We need 10,000 covers a year to protect the encoder at the rear of a motor, IP65, at about 100 °C. Datum is the foot plane on the motor's axis; plus is rearward, with 30 mm available. Seen from the rear, X is to the right and Y up.

- Foot: must follow an 80 mm square with 14 mm corner recesses. It rests on a step 68 mm across, with a gasket outside that, and goes over a 64.8 mm ring 1.2 mm high.
- M3 cap screws at (35, 21), repeated every 90°. M4 heads, 7 mm across, stand 0.7 mm through the foot plane at (22, 35.5), likewise repeated.
- Inside: electronics 50 mm across up to 12.3 mm, screw heads up to 14.8 mm at radius 20.5, and a plug up to 17.4 mm within radius 15.
- The 6.5 mm lead leaves at the top, 44.6 mm from the axis and at +10.2 mm, leaning 15° forward. It brings a 9.3 x 0.8 mm flange, a bush 9.5 x 3.2 mm, and a clamp plate 22 x 12.5 mm with two M2.5 screws 16 mm apart, which reach 3.5 mm in. The flange is on a 7.4 mm ferrule that goes 4.2 mm further in, and the lead's plug, 7.3 mm across its corners, is fed in through the outlet.

A closed box with a leaning outlet would take long to mill, so at this volume it is die-cast in A380, with one slide for the outlet. Walls start at 3 mm, or 2.1 mm between the M4 pockets and the inside, and have 1° of draft outside and 2.3° inside.

- The body is 19 mm high with a 2.5 mm end, which puts the inner face at 16.5 mm. The plug needs 17.4 mm, so the middle of the end is raised by 2 mm over a 60 mm circle, inside as well. That leaves 1.1 mm over the plug.
- Channels in the four corners let a key reach the M3 screws, which sit on lugs 3 mm thick.
- Pockets 3.5 mm deep clear the M4 heads.
- The outlet has a seat 9.5 mm across and 4 mm deep, the sum of bush and flange. An 8.2 mm hole behind it leaves a ledge under the flange. Two M2.5 threads, 4.5 mm deep, take the clamp.

CAD program (CadQuery, mm):

```python
"""Encoder cover."""

import math
import cadquery as cq

FRAME = 80
HALF = FRAME / 2
LOBE_R = 4
RECESS_AT_SIDE, RECESS_R = 26, 6  # the corner recesses leave room for the mounting bolts
TIE_X, TIE_Y = 22, 35.5  # shield screws, repeated every 90 degrees
NOTCH_W = 9.5
M3_CLEAR = 3.4
DRAFT_OUT = 1.5
DRAFT_POCKET = 3
FLANGE_T = 8
HOUSING_L = 89
REAR_AT = FLANGE_T + HOUSING_L
REAR_T = 5
GASKET_GAP = 0.8
COVER_AT = REAR_AT + REAR_T + GASKET_GAP
COVER_L, COVER_DRAFT, COVER_LUG_T = 19, 1, 3
COVER_WALL, COVER_END_T, COVER_DRAFT_IN = 3, 2.5, 2.3
DOME_D, DOME_H = 60, 2
CHANNEL_X, CHANNEL_Y, CHANNEL_R = 30.3, 15.7, 4.5  # channels for the cover screws
COVER_SCREW_X, COVER_SCREW_Y = 35, 21
HEAD_POCKET_DEPTH = 3.5
LOBE_CORE_D, LOBE_CORE_DEPTH = 6, 15
OUTLET_W, OUTLET_L, OUTLET_LEAN = 22, 12.5, 15
OUTLET_AT, OUTLET_HEIGHT = 113, 44.6
CLAMP_PITCH = 16
CLAMP_THREAD = 4.5
BUSH_SEAT_D = 9.5
BUSH_L = 3.2
FERRULE_FLANGE_T = 0.8
OUTLET_HOLE, OUTLET_DRILLED = 8.2, 10  # the board's plug passes through it


def polar(radius, degrees):
    return radius * math.cos(math.radians(degrees)), radius * math.sin(math.radians(degrees))


def four(x, y):
    return [(x, y), (-y, x), (-x, -y), (y, -x)]


def frame(z=0, inset=0):
    """The square with four recessed corners that housing, rear shield and cover share."""
    side, step = HALF - inset, RECESS_AT_SIDE - inset
    lobe, recess = LOBE_R - inset, RECESS_R + inset
    quarter = [
        (side, step - lobe), (side - lobe, step),
        (step + recess, step), (step, step + recess),
        (step, side - lobe), (step - lobe, side),
    ]
    sketch = cq.Workplane("XY", origin=(0, 0, z)).moveTo(side, lobe - step)
    for points in zip(*[four(*p) for p in quarter]):
        for start, end in zip(points[::2], points[1::2]):
            sketch = sketch.lineTo(*start).tangentArcPoint(end, relative=False)
    return sketch.close()


def notches(z=0, grow=0):
    """The four open pockets round the heads of the shield screws."""
    centres = four(TIE_X, TIE_Y + NOTCH_W / 2)
    width = NOTCH_W + 2 * grow
    return (
        cq.Workplane("XY", origin=(0, 0, z))
        .pushPoints(centres[::2]).slot2D(NOTCH_W + width, width, 90)
        .pushPoints(centres[1::2]).slot2D(NOTCH_W + width, width, 0)
    )


COVER_SCREWS = four(COVER_SCREW_X, COVER_SCREW_Y)
OUTLET = cq.Plane(origin=(0, OUTLET_HEIGHT, OUTLET_AT - COVER_AT), xDir=(1, 0, 0), normal=(0, *polar(1, -OUTLET_LEAN)))


def channels(z=0, grow=0):
    """The four channels along the cover through which its screws are reached."""
    size, radius = HALF * 0.6, CHANNEL_R + grow
    return (
        cq.Workplane("XY", origin=(0, 0, z))
        .pushPoints(four(CHANNEL_X - grow + size / 2, CHANNEL_Y - grow + size / 2))
        .rect(size - 2 * radius, size - 2 * radius)
        .offset2D(radius)
    )


def cover_outside():
    """The cover's drafted outside."""
    return (
        frame().extrude(COVER_L, taper=COVER_DRAFT)
        .cut(channels(COVER_LUG_T).extrude(COVER_L, taper=-COVER_DRAFT))
        .union(cq.Solid.makeCone(DOME_D / 2, DOME_D / 2 - DOME_H, DOME_H, cq.Vector(0, 0, COVER_L)))
    )


def cover_outlet():
    """The boss for the encoder lead: its top and back lean, its other walls have the draft of a slide from above."""
    front = OUTLET.toWorldCoords((0, OUTLET_L / 2 + 0.3, 0))
    radius = 0.8
    envelope = (
        cq.Workplane(OUTLET)
        .center(0, -OUTLET_L / 2)
        .rect(2 * OUTLET_W, 2 * OUTLET_L, centered=(True, False))
        .extrude(-2 * OUTLET_L)
    )
    return (
        cq.Workplane("XZ", origin=(0, HALF - 1, 0))
        .center(0, front.z + OUTLET_L)
        .rect(OUTLET_W + 0.4 - 2 * radius, 2 * OUTLET_L - 2 * radius)
        .offset2D(radius)
        .extrude(-OUTLET_L, taper=DRAFT_OUT + 0.5)
        .intersect(envelope)
    )


def cover_room():
    """The room inside the cover, the pockets over the shield screws and the cores of the lobes."""
    room = frame(-1, COVER_WALL).extrude(COVER_L - COVER_END_T + 1, taper=COVER_DRAFT_IN)
    for wall in (channels(-1, COVER_WALL), notches(-1, COVER_WALL - 0.8)):
        room = room.cut(wall.extrude(COVER_L, taper=-COVER_DRAFT_IN))
    cores = (
        cq.Workplane("XY")
        .pushPoints(four(TIE_X - 1, TIE_Y - 1))
        .circle(LOBE_CORE_D / 2)
        .extrude(LOBE_CORE_DEPTH, taper=DRAFT_POCKET)
    )
    return (
        room
        .union(cq.Solid.makeCone(DOME_D / 2 - 1, DOME_D / 2 - 1 - DOME_H, DOME_H, cq.Vector(0, 0, COVER_L - COVER_END_T)))
        .union(notches(HEAD_POCKET_DEPTH).extrude(-HEAD_POCKET_DEPTH - 1, taper=-DRAFT_POCKET))
        .union(cores)
    )


cover = cover_outside().union(cover_outlet()).cut(cover_room())
cover = (
    cover.copyWorkplane(cq.Workplane("XY", origin=(0, 0, COVER_L)))
    .pushPoints(COVER_SCREWS)
    .hole(M3_CLEAR)
)
cover = (
    cover.copyWorkplane(cq.Workplane(OUTLET))
    .pushPoints([(0, 0)])
    .cboreHole(OUTLET_HOLE, BUSH_SEAT_D, BUSH_L + FERRULE_FLANGE_T, depth=OUTLET_DRILLED)
    .pushPoints([(-CLAMP_PITCH / 2, 0), (CLAMP_PITCH / 2, 0)])
    .cboreHole(2.05, 2.5, CLAMP_THREAD, depth=CLAMP_THREAD + 1.2)  # M2.5
)

result = cover
```
